- Two of these face each other in an 83 mm air cylinder and turn one pinion between them, their racks on opposite sides of it.
- Pinion: 14 teeth, module 2, 20 degrees, 42 face; the rack's reference line runs 14.6 from its axis, which crosses the cylinder's.
- A quarter turn is 22 mm of stroke, plus 1.2 of trim at each end.
- A stop plate turns 23 above the pinion's mid-height.
- The bore ends 76 from the pinion's axis; the cap's end wall is at 105.
- Carries an O-ring 77 × 3.5, a guide ring 80 × 83 × 4, and behind the rack a guide pad 24 × 10 with two 3 mm pegs, 14 apart along the bore and 3 long.
- At 8 bar: 4.3 kN, reversing each stroke, and 1.6 kN of side thrust; 50,000 cycles.
- 6,000 a year.

Crown, skirt, rack and pad seat are one A380 die casting; at 6,000 a year that beats milling a long rack and a disc from solid. The skirt's outside, the sealing grooves, the tooth gaps, the rack's tip face, the pad's seat and its peg holes are machined.

The rack is 60.5 mm long. With the crowns 32 mm from the pinion's axis, its end stops 3.5 mm short of the opposite crown, and trim at that end takes 2.4 of that. Its 42 mm width clears the stop plate by 2 mm.

Because the load reverses, the rack joins the crown in a 6 mm fillet, and the tooth gaps have rounded roots. The fillet would make a thick lump that shrinks porous, so two pockets and three blind cored holes thin it. The holes stop inside the metal, so the crown stays airtight.

The O-ring groove leaves 2.9 mm for a 3.5 mm ring, a 17% squeeze. Tooth life at 8 bar needs a cycle test.

The model, in CadQuery:

```python
"""Piston, from the middle of the crown's face toward the pinion; z runs outward along the cylinder.

The pinion's axis is parallel to y, at z = -32 at the inner end of the stroke, before trim.
"""

import math
import cadquery as cq

SIDES = (1, -1)


def slope(angle):
    return math.tan(math.radians(angle))


CYLINDER_D = 83
MODULE, TEETH, SHIFT, PRESSURE_ANGLE, BACKLASH, FACE_W = 2, 14, 0.3, 20, 0.12, 42
PITCH_R, TOOTH_PITCH = MODULE * TEETH / 2, math.pi * MODULE
RACK_LINE = PITCH_R + SHIFT * MODULE
PISTON_X, PISTON_D, PISTON_L, PISTON_BOSS, CROWN_T = 32, CYLINDER_D - 0.4, 16, 26, 5
RACK_L, RACK_FACE_L, RACK_GAPS, RACK_BACK, RACK_ROOT_R = 60.5, 46, range(-5, 2), 23.5, 0.9
RACK_DRAFT = 0.7
RACK_BLEND, SHOE_BLEND = 6, 1  # fillets at the crown, where the load reverses with every stroke
RACK_POCKET, RACK_POCKET_AT, RACK_CORE_AT = (14, 12, 3), (8.5, -13), (-17, 12.5)  # coring beside and behind the fillet
PISTON_GROOVES = [(77.2, 3, 4.6), (80, 10, 4.1)]  # O-ring; wear ring
SHOE = 38.5
GUIDE_Z = -47
PEG_D = 3
PEG_L = 3
PEG_Z = 7
PEG_HOLES = [(0, GUIDE_Z + s * PEG_Z) for s in SIDES]


def ring(bore, outside, length, z=0):
    return cq.Workplane("XY", origin=(0, 0, z)).circle(outside / 2).circle(bore / 2).extrude(length)


def post(at, d, z0, z1, draft=0):
    """A round boss or core of diameter d at z0, which widens by its draft toward z1."""
    return cq.Solid.makeCone(d / 2, d / 2 + (z1 - z0) * slope(draft), z1 - z0, cq.Vector(*at, z0))


def both_ways(half):
    return [*half, *[(u, -v) for u, v in half[::-1]]]


def piston_arm(arm, blend):
    """A drafted arm that hangs from the crown's face, with a fillet round its root."""
    root = cq.selectors.BoxSelector((-41.2, -41.2, -0.5), (41.2, 41.2, 0.5), boundingbox=True)
    return cq.Workplane("XY").circle(PISTON_D / 2).extrude(1).union(arm).edges(root).fillet(blend)


def piston_casting():
    """Crown, skirt and chucking boss along +z; the rack, its web and its shoe hang below at -x."""
    tip, floor = RACK_LINE - MODULE - 1, RACK_LINE + 1.25 * MODULE
    root = (TOOTH_PITCH / 2 + BACKLASH) / 2 - 1.25 * MODULE * slope(PRESSURE_ANGLE)

    crown = (
        cq.Sketch()
        .polygon([(0, 0), (PISTON_D / 2, 0), (PISTON_D / 2, PISTON_L), (36, PISTON_L), (35.4, 5), (28.8, 5),
                  (28, PISTON_BOSS), (24.8, PISTON_BOSS), (24, CROWN_T), (0, CROWN_T), (0, 0)])
        .vertices(cq.selectors.BoxSelector((20, 4, -1), (40, 6, 1)))
        .fillet(2)
    )
    casting = cq.Workplane("XZ").placeSketch(crown).revolve(360, (0, 0, 0), (0, 1, 0))

    section = (
        cq.Sketch()
        .push([(-(tip + RACK_BACK) / 2, 0)])
        .rect(RACK_BACK - tip, FACE_W)
        .reset()
        .vertices()
        .fillet(1.5)
    )
    rack = (
        cq.Workplane(cq.Plane((0, 0, 0), (1, 0, 0), (0, 0, -1)))
        .placeSketch(section)
        .extrude(RACK_L, taper=RACK_DRAFT)
    )
    casting = casting.union(piston_arm(rack, RACK_BLEND))

    half = [(4 - RACK_BACK, 8), (-RACK_BACK, 8), (-RACK_BACK, 3), (3 - SHOE, 3), (3 - SHOE, 7), (-SHOE - 1.2, 7)]
    face = cq.Face.makeFromWires(cq.Wire.makePolygon([cq.Vector(u, v, 0) for u, v in both_ways(half)], close=True))
    top = face.fillet2D(1.5, face.Vertices()).outerWire()
    bottom = top.offset2D(-RACK_L * slope(RACK_DRAFT), "intersection")[0].moved(cq.Location((0, 0, -RACK_L)))
    shoe = cq.Workplane(obj=cq.Solid.makeLoft([top, bottom], True))
    casting = casting.union(piston_arm(shoe, SHOE_BLEND))

    gap = both_ways([(0, root), (3 * MODULE, root + 3 * MODULE * slope(PRESSURE_ANGLE))])
    gaps = (
        cq.Sketch()
        .push([(-floor, (k + 0.5) * TOOTH_PITCH - PISTON_X) for k in RACK_GAPS])
        .polygon([*gap, gap[0]])
        .reset()
        .vertices("<X")
        .fillet(RACK_ROOT_R)
    )
    casting = casting.cut(cq.Workplane("XZ").placeSketch(gaps).extrude(FACE_W, both=True))

    # two pockets and three pins core out the root of the rack
    width, height, corner = RACK_POCKET
    pockets = (
        cq.Sketch()
        .push([(RACK_POCKET_AT[1], s * RACK_POCKET_AT[0]) for s in SIDES])
        .rect(height, width)
        .reset()
        .vertices()
        .fillet(corner)
    )
    casting = casting.cut(cq.Workplane("ZY", origin=(-tip, 0, 0)).placeSketch(pockets).extrude(5, taper=5))
    pocket_floors = cq.selectors.BoxSelector((-tip - 5.1, -16, -19.2), (-tip - 4.9, 16, -6.8), boundingbox=True)
    casting = casting.edges(pocket_floors).fillet(1)
    casting = casting.cut(post((4 - RACK_BACK, 0), 4, -10, PISTON_L, 3))
    for at in both_ways([RACK_CORE_AT]):
        casting = casting.cut(post(at, 4, -RACK_BLEND / 2, PISTON_L, 3))
    return casting


piston = piston_casting()
for x in (MODULE - RACK_LINE + 2, -SHOE - 2):  # milled faces of rack and shoe
    piston = piston.cut(
        cq.Workplane("XY", origin=(x, 0, -RACK_L)).box(4, 2 * FACE_W, RACK_FACE_L, centered=(True, True, False))
    )
for groove_d, z, width in PISTON_GROOVES:
    piston = piston.cut(ring(groove_d, groove_d + 12, width, z))
piston = piston.cut(
    cq.Workplane("YZ", origin=(-SHOE, 0, 0)).pushPoints(PEG_HOLES).circle(PEG_D / 2).extrude(PEG_L + 1)
)

result = piston
```
